We need the body of a small hollow joint motor: 29 Nm peak at the geared output, 60 pieces a year. Axial zero is its front face, rearward positive; angles run anticlockwise as seen from the front.

In front sits a reducer with a 70 mm case. Its 54 mm steel ring projects to 2 mm and must be centred. Its turning hub leaves a space 30 mm across and 2 mm deep ahead of zero. Round that space, the hub's rim and the reducer's flexible cup reach back to 2 mm too, and both turn. The front rotor bearing, 17 × 26 × 5, lies at 0 to 5 and is bonded in.

The stator, 50 × 14, is bonded in at 7 to 21. A 51.06 mm end shield presses in from 22 to 28; an M3 set screw keys it at 240°, at 25.

The robot's forearm takes the body in a 54.1 mm bore, with its face at 5. Six M3 screws on 62 mm, from 30°, pass through reducer and body into it. Two more, at 0° and 180°, hold the reducer to this part alone. The motor's heat must get out.

Reducer, bearing, stator and end shield must share one axis, so all their seats are turned in one piece, from both ends. I choose 7075-T6 because it is light and leads the stator's heat into the forearm; it is anodised.

A 54.025 mm bore in the front face, 2.5 mm deep, centres the steel ring and leaves 0.5 mm behind it. The bearing sits in a 29 mm boss that stands 1.5 mm ahead of the face, inside the dish of the turning hub. So bearing and reducer overlap in length. A lip in front of the bearing locates it.

The body is 54 mm across, which leaves about 2 mm of wall round the stator and 1.5 mm round the end shield. The 5 mm flange has six clearance holes for the mounting screws and two M3 threads for the reducer's own.

The model, in build123d:

```python
"""Drive housing H14. The bore in its face centres the reducer's steel ring.
z = 0 is the joint unit's output face and +Z points forward: the brief's zero is z = -20, and its rearward is -Z."""

import math
from dataclasses import dataclass
from build123d import *

ADD = Mode.ADD
CUT = Mode.SUBTRACT


def frame(origin, way, across=None):
    """A place whose Z points along way."""
    return Location(Plane(origin, x_dir=across, z_dir=way))


def polar(r, angle, centre=(0, 0)):
    return centre[0] + r * math.cos(math.radians(angle)), centre[1] + r * math.sin(math.radians(angle))


def circle_of(d, count, start=0):
    return [polar(d / 2, start + 360 * k / count) for k in range(count)]


PITCH = {2.5: 0.45, 3: 0.5, 4: 0.7, 5: 0.8, 6: 1, 8: 1.25, 10: 1.5, 12: 1.75, 16: 1}
TAP_DRILL = {2.5: 2.05, 3: 2.5, 4: 3.3, 5: 4.2, 6: 5, 8: 6.8, 10: 8.5, 12: 10.2}
CLEAR = {2.5: 2.9, 3: 3.4, 4: 4.5, 5: 5.5, 6: 6.6, 8: 9}
BEARINGS = {"6803": (17, 19.9, 26, 5), "6805": (25, 28.8, 37, 7), "6003": (17, 22.8, 35, 10), "32004": (20, 29, 42, 15)}  # bore, inner ring, outside, width
SLIP = 0.1
GLUE = 0.05
LEAD_IN = 0.4
SEATS = {kind: (bore + 0.01, round(outside - 0.02, 2), width) for kind, (bore, _, outside, width) in BEARINGS.items()}  # journal m5, bore N7, depth
PROUD = 2
FLANGE_T = 5
SPIGOT = 2
BEARING_BOSS_D = 29
TUBE_PAST = 1.6
SHIELD_T = 6
BOARD_T = 1.6
ROTOR_BEARING_SEAT, WAVE_GAP = 26.02, 1  # both outer rings slide in: the front one is bonded, the rear one floats on a wave washer
SOLENOID_ANGLE = 240


@dataclass(frozen=True)
class Drive:
    """A hollow joint unit. Its output face is z = 0 and looks along +Z."""
    name: str
    flange: float  # diameter, its screw circle and screw size
    circle: float
    bolt: float
    body: float  # diameters of housing and stator
    stator: float
    hub: float  # diameter of the output, its screw circle and screw size
    out_circle: float
    out_bolt: float
    race: float  # lengths of output bearing, gearing and stator, and what a brake adds
    gear: float
    motor: float
    brake: float
    board: float  # diameter
    mesh: float  # bore of the flexspline, or circle of the cycloidal ring's pins
    ratio: float
    rated: float  # N m and rpm at the output
    peak: float
    rpm: float
    throw: float = 0  # a cycloidal reducer's eccentricity, and the diameters of its ring pins and output studs
    pin: float = 0
    stud: float = 0

    @property
    def wave(self): return not self.throw
    @property
    def thread(self): return 6 if self.wave else 8  # how far screws go into the hardened output flange
    @property
    def web_z(self): return -self.thread - 1
    @property
    def mouth_z(self): return self.gear_z - SPIGOT
    @property
    def teeth_w(self): return round(self.mesh / 8) if self.wave else (self.gear - 3) / 2
    @property
    def cams(self): return [Rot(0, 0, 180 * k) * Pos(self.throw, 0, self.gear_z + 2 + k * (self.teeth_w + 0.5)) for k in (0, 1)]
    @property
    def stud_circle(self): return round(0.7 * self.mesh)
    @property
    def race_z(self): return -PROUD - self.race
    @property
    def gear_z(self): return self.race_z - self.gear
    @property
    def seat_z(self): return self.gear_z - FLANGE_T
    @property
    def motor_z(self): return self.seat_z - 2
    @property
    def shield_z(self): return self.motor_z - self.motor - 1
    @property
    def rear_z(self): return self.shield_z + WAVE_GAP
    @property
    def back_z(self): return self.shield_z - SHIELD_T
    @property
    def board_z(self): return self.back_z - self.brake - 3
    @property
    def end_z(self): return self.board_z - (7 if self.board == SMALL_BOARD else 8)
    @property
    def nose_z(self): return self.gear_z + 8 if self.wave else self.race_z - 4
    @property
    def tail_z(self): return self.board_z + 0.7
    @property
    def tube_z(self): return self.board_z - BOARD_T - TUBE_PAST
    @property
    def shield_lock(self): return frame((*polar(self.body / 2, 240), self.back_z + SHIELD_T / 2), (*polar(1, 240), 0))
    @property
    def tie(self): return 25 if self.seat_z < -30 else 20
    @property
    def mounts(self): return circle_of(self.circle, 6, 30)
    @property
    def ties(self): return circle_of(self.circle, 2)
    @property
    def outputs(self): return circle_of(self.out_circle, 6, 30)
    @property
    def dowel(self): return polar(self.out_circle / 2, 60)
    @property
    def posts(self): return circle_of(self.board - 7, 3, 60)
    @property
    def brake_at(self): return Pos(0, 0, self.back_z) * Rot(0, 0, SOLENOID_ANGLE) * Rot(180, 0, 0)
    @property
    def phases(self): return polar(min(self.board / 2 - 3.5, self.stator / 2 - 6), PHASE_ANGLE)
    @property
    def phase_pad(self): return polar(18.4 if self.board == SMALL_BOARD else 29.5, PHASE_ANGLE)
    @property
    def brake_lead(self): return polar(self.board / 2 - 3.5, -42)
    @property
    def plug(self): return (6.2, 10, 5.4) if self.board == SMALL_BOARD else (7, 14, 6.4)  # a set of three: length, width, height
    @property
    def plug_z(self): return self.board_z - BOARD_T - (4.3 if self.board == SMALL_BOARD else 4.8)
    @property
    def inner_plug_y(self): return 5.3 if self.board == SMALL_BOARD else 0
    @property
    def outer_plugs(self): return [(21.5, -5.3)] if self.board == SMALL_BOARD else [(33, -7.3), (33, 7.3)]  # their mouths


SMALL_BOARD = 50
PHASE_ANGLE = 120
H14 = Drive("H14", 70, 62, 3, 54, 50, 48, 32, 4, 8, 10, 14, 0, SMALL_BOARD, 39, -80, 9.6, 29, 43)


def closed(bends):
    """A face from arcs (three points) and sharp corners (one point), with lines between them."""
    edges = []
    for bend, after in zip(bends, bends[1:] + bends[:1]):
        if len(bend) == 3:
            edges.append(Edge.make_three_point_arc(*bend))
        if (after[0] - bend[-1]).length > 1e-6:
            edges.append(Edge.make_line(bend[-1], after[0]))
    return Face(Wire(edges))


def outline(corners):
    """A polygon of corners (u, v) or (u, v, radius)."""
    points, bends = [Vector(c[0], c[1]) for c in corners], []
    for k, (p, corner) in enumerate(zip(points, corners)):
        r = corner[2] if len(corner) > 2 else 0
        a, b = (points[k - 1] - p).normalized(), (points[(k + 1) % len(points)] - p).normalized()
        half = math.radians(a.get_angle(b)) / 2
        bends.append([p + a * (r / math.tan(half)), p + (a + b).normalized() * (r / math.sin(half) - r), p + b * (r / math.tan(half))] if r else [p])
    return closed(bends)


def turned(profile, place=Location(), mode=ADD):
    """Revolves a profile of (radius, z) about the Z of a place."""
    return revolve(place * (Plane.XZ * outline(profile)), Axis.Z.located(place), mode=mode)


def pegs(places, d, start, end, mode=ADD):
    """Cylinders along the Z of each place."""
    with Locations(*[place * Pos(0, 0, (start + end) / 2) for place in places]):
        Cylinder(d / 2, abs(end - start), mode=mode)


def holes(places, d, start, end):
    pegs(places, d, start, end, CUT)


def pattern(place, points, z=0):
    return [place * Pos(u, v, z) for u, v in points]


def tapped(places, size, depth, blind=True):
    """Threads into the face at each place; a blind one is drilled three pitches deeper."""
    holes(places, size, 0, -depth)
    if blind:
        holes(places, TAP_DRILL[size], -depth, -depth - 3 * PITCH[size])


d = H14

seat, width = ROTOR_BEARING_SEAT, SEATS["6803"][2]
nose, floor, stator = d.gear_z + 1.5, d.mouth_z - 0.5, (d.stator + GLUE) / 2
bore, shield, boss = (d.body + SLIP / 4) / 2, d.stator / 2 + 0.5, BEARING_BOSS_D / 2
with BuildPart() as housing:
    turned([(seat / 2 - 1.5, nose), (boss, nose), (boss, floor), (bore, floor), (bore, d.gear_z - LEAD_IN), (bore + LEAD_IN, d.gear_z), (d.flange / 2, d.gear_z), (d.flange / 2, d.seat_z),
            (d.body / 2, d.seat_z), (d.body / 2, d.back_z + 0.4), (d.body / 2 - 0.4, d.back_z), (shield + 0.4, d.back_z), (shield, d.back_z + 0.4), (shield, d.shield_z),
            (stator, d.shield_z), (stator, d.motor_z), (stator - 1.5, d.motor_z), (stator - 1.5, d.seat_z), (seat / 2 + 0.4, d.seat_z), (seat / 2, d.seat_z + 0.4),
            (seat / 2, d.seat_z + width), (seat / 2 - 1.5, d.seat_z + width)])
    holes(pattern(Pos(), d.mounts), CLEAR[d.bolt], d.gear_z, d.seat_z)
    tapped(pattern(Pos(), d.ties, d.gear_z), d.bolt, FLANGE_T, blind=False)
    holes([d.shield_lock], 3.1, 0, -3)

result = housing.part
```
